A robot vacuum needs a chamber over its intake opening, for a roller brush or a suction inlet. Datum: x from the centreline (left positive), y from the drive axle (rear positive), z from the floor.

- Floor opening: x −86 to 70.3, y −61.3 to −8.7; underside at z = 13.
- Screw bosses, 2.9 mm screws, tops at z = 22.5: (−45, −4.5), (30, −4.5), (74.5, −35).
- Brush axis y −35, z 21; it reaches the floor. Its left bearing cap is 12 mm wide.
- Gearbox against the right end at x = −70: spigot 13.4 mm on the brush axis, 2.2 mm screws at (y, z) (−57.5, 28.5) and (−13.5, 29.5).
- Its motor, 27.7 mm across, lies at y −49.1, z 58.6, x −70 to −32.
- Dust bin behind: face y + z = 27.8, port 70 × 12 mm centred at y −17.6; foam 4 mm wide between, squeezed to 2.7 mm. A soft duct presses round the port from inside.
- 1 kPa suction; 200,000 a year.

The chamber is a box open at the bottom, moulded in PC-ABS with 2 mm walls, which is ample for 1 kPa. It is 140 mm long and 52 mm deep, so it passes the floor opening with 0.3 mm to spare at the front, rear and left.

The brush reaches 21 mm from its axis. The roof's underside is 22 mm above that axis, and its outside is at z = 45. The front upper corner has a 20 mm radius, because the motor lies just above it with about 0.7 mm of air.

The rear slopes at 45°, parallel to the bin. The port's upper edge, at z = 47.7, would lie above the roof, so a hood 90 mm wide carries the slope up to about 55. The foam then has a flat seat all round, and so has the duct inside.

The right end has a 13.6 mm hole for the spigot and two inner posts for the gearbox screws. Two ribs at the left end guide the bearing cap. They stand 12.6 mm apart at their tips and, with their draft, 12.4 mm at the brush axis and 12.1 mm at the top of the cap; tips 12.0 mm apart, with half that draft, would leave only 11.9 mm at the axis, and a 12 mm cap would jam. Between them a third rib, 2 mm thick, stops the cap from rising: its lower edge, at z = 27, meets the top of the cap when the axis is at z = 21, if the cap is as high as it is wide. Without this stop, the floor could push the brush up through its 1 mm of air against the roof. Three ears, 2.5 mm thick, sit on the bosses. A side slide in the mould forms the right end's holes.

CAD program (build123d, mm):

```python
"""Brush housing."""

import math
from functools import cache
from build123d import *

SIDES = (1, -1)  # signs along y: rear and front of the brush axis


def step(start, length, angle):
    """The point that lies at this distance and angle from another."""
    return start[0] + length * math.cos(math.radians(angle)), start[1] + length * math.sin(math.radians(angle))


def heading(a, b):
    return math.degrees(math.atan2(b[1] - a[1], b[0] - a[0]))


WALL = 2.5
THIN = 2
DRAFT = 1
FINE_DRAFT = 0.6
COVE = 1
BIG_CLEAR = 3.3
SMALL_PILOT = 1.75
FRONT_FLOOR = 13
TOP = 78
HOUSING_X, HOUSING_Y, HOUSING_TOP, HOOD_X, HOOD_FRONT = 70, (-61, -9), 45, 45, -32.8
SLOPE, PORT_Y, PORT = 24, -19.5, (70, 8.5)  # the sloped face has y + z = SLOPE; the port in plan
HOUSING_SCREWS, HOUSING_EARS, HOUSING_SEAT = [(-45, -4.5), (30, -4.5), (74.5, -35)], (-90, -90, 180), 22.5
ROLLER_AT = (-35, 21)
ROLLER_MOUNTS = [(-57.5, 28.5), (-13.5, 29.5)]
ROLLER_PILOT = 13.4
FAR = 400


def outline(points, radius=0):
    """A sketch through corners (x, y), or (x, y, corner radius)."""
    with BuildSketch() as sketch:
        Polygon(*[p[:2] for p in points], align=None)
        for p in points:
            if r := p[2] if len(p) > 2 else radius:
                fillet(sketch.vertices().sort_by_distance((*p[:2], 0))[0], r)
    return sketch.sketch


def rect(x0, x1, y0, y1, radius=0):
    with BuildSketch() as sketch:
        with Locations(((x0 + x1) / 2, (y0 + y1) / 2)):
            size = abs(x1 - x0), abs(y1 - y0)
            RectangleRounded(*size, radius) if radius else Rectangle(*size)
    return sketch.sketch


def disc(at, radius):
    with BuildSketch() as sketch:
        with Locations(tuple(at[:2])):
            Circle(radius)
    return sketch.sketch


def link(a, ra, b, rb):
    """Two circles and the straight flanks between them."""
    way, lean = heading(a, b), math.degrees(math.acos((ra - rb) / math.dist(a, b)))
    with BuildSketch() as sketch:
        with BuildLine():
            one = ThreePointArc(step(a, ra, way + lean), step(a, ra, way + 180), step(a, ra, way - lean))
            two = ThreePointArc(step(b, rb, way - lean), step(b, rb, way), step(b, rb, way + lean))
            Line(one @ 1, two @ 0)
            Line(two @ 1, one @ 0)
        make_face()
    return sketch.sketch


def prism(sketch, z0, z1, slope=DRAFT):
    """The sketch, laid at z0 and extruded to z1; its sides lean in by the slope on the way."""
    start = Plane((0, 0, z0), z_dir=(0, 0, 1 if z1 > z0 else -1))
    with BuildPart() as part:
        extrude(Pos(0, 0, z0) * sketch, abs(z1 - z0), dir=start.z_dir)
        if slope:
            draft([f for f in part.faces() if abs(f.normal_at().Z) < 0.01], start, slope)
    return part.part


def block(x0, x1, y0, y1, z0, z1, slope=DRAFT, radius=0):
    return prism(rect(x0, x1, y0, y1, radius), z0, z1, slope)


def rib(x0, x1, y0, y1, root, tip):
    """A wall that has these sizes at its tip and thickens toward its root."""
    return block(x0, x1, y0, y1, tip, root, -FINE_DRAFT)


def across(sketch, x0, x1):
    """A section in y and z, extruded along x."""
    with BuildPart() as part:
        extrude(Plane.YZ.offset(x0) * sketch, abs(x1 - x0), dir=(x1 - x0, 0, 0))
    return part.part


def peg(at, d, z0, z1, slope=0):
    """A round of this diameter at z0, which narrows by the slope toward z1."""
    start, length = Plane((*at[:2], z0), z_dir=(0, 0, 1 if z1 > z0 else -1)), abs(z1 - z0)
    if slope:
        return Solid.make_cone(d / 2, d / 2 - length * math.tan(math.radians(slope)), length, start)
    return Solid.make_cylinder(d / 2, length, start)


def holes(points, d, z0, z1):
    return [peg(p, d, z0, z1) for p in points]


def join(*features):
    add(list(features))


def cut(*features):
    add(list(features), mode=Mode.SUBTRACT)


def keep(feature):
    add(feature, mode=Mode.INTERSECT)


def sharp_edges(among, way=1):
    """Those of the part's edges at which two faces meet in a sharp inside corner; in the solid of a hollow, that is an outside one (way -1)."""
    among, normals, corners = set(among), {}, ShapeList()
    for face in faces():
        for edge in face.edges():
            if edge in among:
                normal = face.normal_at(edge @ 0.5)
                if way * normals.setdefault(edge, normal).cross(normal).dot(edge % 0.5) > 0.5:
                    corners.append(edge)
    return corners


def junctions():
    """The edges along which the last features meet the part, or each other."""
    seams = Compound(edges(Select.NEW))
    return [edge for edge in edges(Select.LAST) if seams.distance_to(edge @ 0.5) < 0.001]


def port_plan():
    """The opening through which the air passes into the bin, seen from above."""
    wide, deep = PORT
    return rect(-wide / 2, wide / 2, PORT_Y - deep / 2, PORT_Y + deep / 2, 1.5)


def housing_body(wall=0):
    (front, rear), foot, slope = HOUSING_Y, FRONT_FLOOR - wall / 2, SLOPE - wall * math.sqrt(2)
    front, rear, top, ridge = front + wall, rear - wall, HOUSING_TOP - wall, HOOD_FRONT + wall
    flank = [(rear - 0.3, slope - rear + 0.3), (rear, foot)]
    with BuildPart() as chamber:
        join(across(outline([(front, foot), (front + 0.4, top, 20 - wall), (slope - top, top), *flank]), -FAR, FAR))
        keep(block(-HOUSING_X + wall, HOUSING_X - wall, -99, 99, foot, TOP, FINE_DRAFT))
    with BuildPart() as hood:
        join(across(outline([(ridge - 0.6, foot), (ridge, slope - ridge, 1.2 - wall / 4), *flank]), -FAR, FAR))
        keep(block(-HOOD_X + wall, HOOD_X - wall, -99, 99, foot, TOP, FINE_DRAFT))
        join(chamber.part)
    return hood.part


def housing_ear(at, angle):
    return link(at, 3.6, step(at, 5.6, angle), 3.6) - rect(-HOUSING_X + 1, HOUSING_X - 1, HOUSING_Y[0], HOUSING_Y[1] - 1)


@cache
def make_brush_housing():
    face, (y, z) = -HOUSING_X, ROLLER_AT
    with BuildPart() as room:
        join(housing_body(THIN))
        cut(*[across(link(p, 2.2, (p[0] + way * 3.5, p[1] + 6), 2.2) + rect(p[0] + way * 2.2, p[0] + way * 9, p[1], TOP) + rect(p[0] - 2.1, p[0] + 2.1, p[1], TOP), face, face + 8) for p, way in zip(ROLLER_MOUNTS, (-1, 1))])
        cut(*[block(HOUSING_X - 6, HOUSING_X, y + s * 6.3, y + s * 7.5, z - 5, TOP, -2 * FINE_DRAFT) for s in SIDES])  # guide the roller's bearing cap
        cut(rib(HOUSING_X - 6, HOUSING_X, y - 1, y + 1, TOP, z + 6))  # stops the cap from rising
        fillet(sharp_edges(room.edges().filter_by_position(Axis.Z, FRONT_FLOOR, TOP), -1), COVE)
    with BuildPart() as housing:
        join(housing_body())
        fillet(sharp_edges(housing.edges()), COVE)
        cut(room.part)
        join(*[prism(housing_ear(p, a), HOUSING_SEAT, HOUSING_SEAT + WALL, 0) for p, a in zip(HOUSING_SCREWS, HOUSING_EARS)])
        fillet(sharp_edges(junctions()).filter_by(Plane.XY), COVE)
        join(*[across(disc(p, 2.4), face, face + 1) for p in ROLLER_MOUNTS])
        cut(prism(port_plan(), HOUSING_TOP - 12, TOP, 0), *holes(HOUSING_SCREWS, BIG_CLEAR, HOUSING_SEAT, HOUSING_SEAT + WALL))
        cut(across(disc(ROLLER_AT, ROLLER_PILOT / 2 + 0.1), face - 1, face + 3), *[across(disc(p, SMALL_PILOT / 2), face, face + 6) for p in ROLLER_MOUNTS])
    return housing.part


result = make_brush_housing()
```
